Design the upper half of an outdoor housing, IP66, -20 to 50 °C, over a valve drive. A plant operator must read a pointer through it from above. Zero is the middle of the seam, y along the housing.

Below is a tray with M4 inserts at (±72, ±147.5) and (±80, 15). Bought steel sleeves, 5.6 mm outside, 4.4 inside and 7 long, will stand on them and take the screws' preload. A soft gasket, 2.4 wide and 4.5 tall, with 3.4 mm pips, runs along x = ±74 and y = ±157.5 with cut corners. It must stay in this part when it is lifted off; a rib on the tray presses it from below.

The pointer turns at y = -79, with its top at height 70.5. A clear window goes above it: 68 mm disc, 3 thick, with a skirt of snap hooks that pass a 62 mm hole and catch 11 mm below the disc's top. A 64 x 2 O-ring lies under the disc.

Inside, a guard reaches x ±66 and y = -137 to 89 up to height 25; a motor lid reaches 93, within x -42 to 38 and y -39 to 86. Total height may be 160. Make 3,000 a year.

A hood of this size at low cost points to moulded PP, in a grade stabilised against sunlight. It must be an impact copolymer, since the homopolymer turns brittle near 0 °C and the hood has to stand -20 °C. Walls are 3 mm with 1.3° draft, and six thin ribs stiffen the long sides. The hood is 117 mm high. Its roof is flat around the window and slopes to both sides and towards the rear, which helps rain to run off.

The window drops into a 68.5 mm pocket, 4.5 mm deep. Its 3 mm disc then lies flush and leaves 1.5 mm for the 2 mm O-ring, a 25% squeeze. A collar reaches down 11 mm, and the hooks catch under its end.

The rim is 7 mm thick, as long as the sleeves, so the screws clamp steel on brass and the plastic does not creep. The sleeves press into 5.5 mm holes.

The gasket's groove is 3 mm wide and 4.5 deep. Only the pips are wider than it, so they hold the gasket while its body has room to bulge. The thick corners are cored from below. An eye at the front takes a sealing wire.

The model, in CadQuery:

```python
"""Cover."""

from math import radians, tan
import cadquery as cq

BOX_Y = 79
WALL = 3
RIM = (78.5, 153.5, 162)
HOOD = (62, 151, 157.5)
SHOULDER, SHOULDER_H, COVER_H, REAR_FALL = (73, 142), 97, 117, 12
FLAT, CROWN, COVER_DRAFT, DRAFT = 35, 12, 1.3, 1
COVER_RIM = 7
EAR_X = 80
EAR_Y = 15
EAR_D = 12
CORNER_X, CORNER_Y = 72, 147.5
COVER_SCREWS = [(side * x, y) for side in (-1, 1) for x, y in ((CORNER_X, -CORNER_Y), (EAR_X, EAR_Y), (CORNER_X, CORNER_Y))]
TAB_W, TAB_L = 16, 6.5
SEAL_PATH = [(74, 138), (59.5, 152.5), (FLAT, 157.5)]
GROOVE = 3
GROOVE_H = 4.5
INSERT_D = 5.6
WINDOW_D = 68
WINDOW_HOLE = 62
WINDOW_LEDGE = 4.5
WINDOW_COLLAR = 11


def cone(d, z0, z1, draft=DRAFT):
    """A boss or cored hole, d across at z0 and narrowing toward z1."""
    tip = d / 2 - abs(z1 - z0) * tan(radians(draft))
    return (
        cq.Workplane("XZ")
        .polyline([(0, z0), (d / 2, z0), (tip, z1), (0, z1)])
        .close()
        .revolve(360, (0, 0), (0, 1))
    )


def prism(outline, z0, z1, draft=0):
    return cq.Workplane(obj=outline).toPending().extrude(z1 - z0, taper=draft).translate((0, 0, z0))


def quartered(points, inset=0, radius=0):
    """An outline that is symmetric both ways, from its first quarter."""
    half = points + [(-x, y) for x, y in reversed(points)]
    corners = half + [(-x, -y) for x, y in half]
    outline = cq.Wire.makePolygon([cq.Vector(x, y, 0) for x, y in corners], close=True)
    if inset:
        outline = outline.offset2D(-inset, "intersection")[0]
    if radius:
        outline = outline.fillet2D(radius, outline.Vertices())
    return outline


def plan(sizes, inset=0):
    width, corner, end = sizes
    return quartered([(width, corner), (FLAT, end)], inset)


def crowned(stations, inset, slope=CROWN):
    """All that lies between the seam and a roof: flat in the middle, falling off to both sides."""
    fall = (90 - FLAT) * tan(radians(slope))
    sections = []
    for y, z in stations:
        z -= inset
        points = [(90, -1), (90, z - fall), (FLAT, z), (-FLAT, z), (-90, z - fall), (-90, -1)]
        sections.append(cq.Wire.makePolygon([cq.Vector(x, y, h) for x, h in points], close=True))
    return cq.Solid.makeLoft(sections, True)


def hood(inset):
    blocks = []
    for outline, height, slope in (
        (plan(HOOD, inset), COVER_H, CROWN),
        (quartered([SHOULDER], inset), SHOULDER_H, 0),
    ):
        roof = crowned([(-165, height), (0, height), (165, height - REAR_FALL)], inset, slope)
        blocks.append(
            prism(outline, 0, height + 1, COVER_DRAFT)
            .intersect(roof)
            .edges("not <Z")
            .fillet(1 if inset else 1.5)
        )
    return blocks[0].union(blocks[1])


def rim_outline():
    width, corner, end = RIM
    low, high = EAR_Y - EAR_D / 2, EAR_Y + EAR_D / 2
    outline = (
        cq.Workplane()
        .moveTo(EAR_X, low)
        .threePointArc((EAR_X + EAR_D / 2, EAR_Y), (EAR_X, high))
        .lineTo(width, high)
        .lineTo(width, corner)
        .lineTo(FLAT, end)
        .lineTo(-FLAT, end)
        .lineTo(-width, corner)
        .lineTo(-width, high)
        .lineTo(-EAR_X, high)
        .threePointArc((-EAR_X - EAR_D / 2, EAR_Y), (-EAR_X, low))
        .lineTo(-width, low)
        .lineTo(-width, -corner)
        .lineTo(-FLAT, -end)
        .lineTo(FLAT, -end)
        .lineTo(width, -corner)
        .lineTo(width, low)
        .close()
        .val()
    )
    return outline.fillet2D(3, [v for v in outline.Vertices() if abs(v.Y) > corner - 1])


def seal_line(outward):
    return quartered(SEAL_PATH, -outward, 4 + outward)


def tab(root, tip):
    """The eye for a sealing wire, root high at the rim and tip high at its end."""
    return (
        cq.Workplane("YZ", origin=(0, -RIM[2], 0))
        .polyline([(1, 0), (1, root), (2 - TAB_L, tip), (-TAB_L, tip), (-TAB_L, 0)])
        .close()
        .extrude(TAB_W / 2, both=True)
        .cut(cq.Workplane().box(TAB_W - 5, 5, 20).translate((0, -RIM[2] - 1.5, 0)))
    )


rim = prism(rim_outline(), 0, COVER_RIM, DRAFT).edges(">Z").fillet(1)
cover = hood(0).union(rim).union(tab(COVER_RIM - 1, 2.5))

# the room inside, less wall ribs and the window's collar
window = (0, -BOX_Y, COVER_H)
ribs = (
    cq.Workplane(origin=(0, 0, SHOULDER_H - WALL))
    .rarray(2 * (SHOULDER[0] - WALL), 64, 2, 3)
    .rect(7, 2.6)
    .extrude(COVER_RIM - (SHOULDER_H - WALL), taper=0.5)
)
room = (
    hood(WALL)
    .cut(ribs)
    .cut(cone(WINDOW_D + 6, 0, -WINDOW_LEDGE - WALL).translate(window))
    .cut(cone(WINDOW_HOLE + 6, 0, -WINDOW_COLLAR).translate(window))
)
cover = (
    cover.cut(room)
    .cut(cone(WINDOW_D + 0.5, 0, -WINDOW_LEDGE).translate(window))
    .cut(cone(WINDOW_HOLE + 0.4, 0, -WINDOW_COLLAR).translate(window))
)

# the gasket's groove
groove = prism(seal_line(GROOVE / 2), 0, GROOVE_H, 0.6).cut(prism(seal_line(-GROOVE / 2), GROOVE_H, 0, 0.6))
cover = cover.cut(groove).cut(prism(quartered(SEAL_PATH, GROOVE), 0, GROOVE))

cover = cover.cut(cq.Workplane().pushPoints(COVER_SCREWS).circle((INSERT_D - 0.1) / 2).extrude(COVER_RIM))

for x, y in ((CORNER_X - 5, CORNER_Y + 4.5), (CORNER_X + 3, CORNER_Y - 4)):  # the corners are cored from below
    for px, py in ((-x, -y), (-x, y), (x, -y), (x, y)):
        cover = cover.cut(cone(2.8, 0, 4.5).translate((px, py, 0)))

result = cover
```
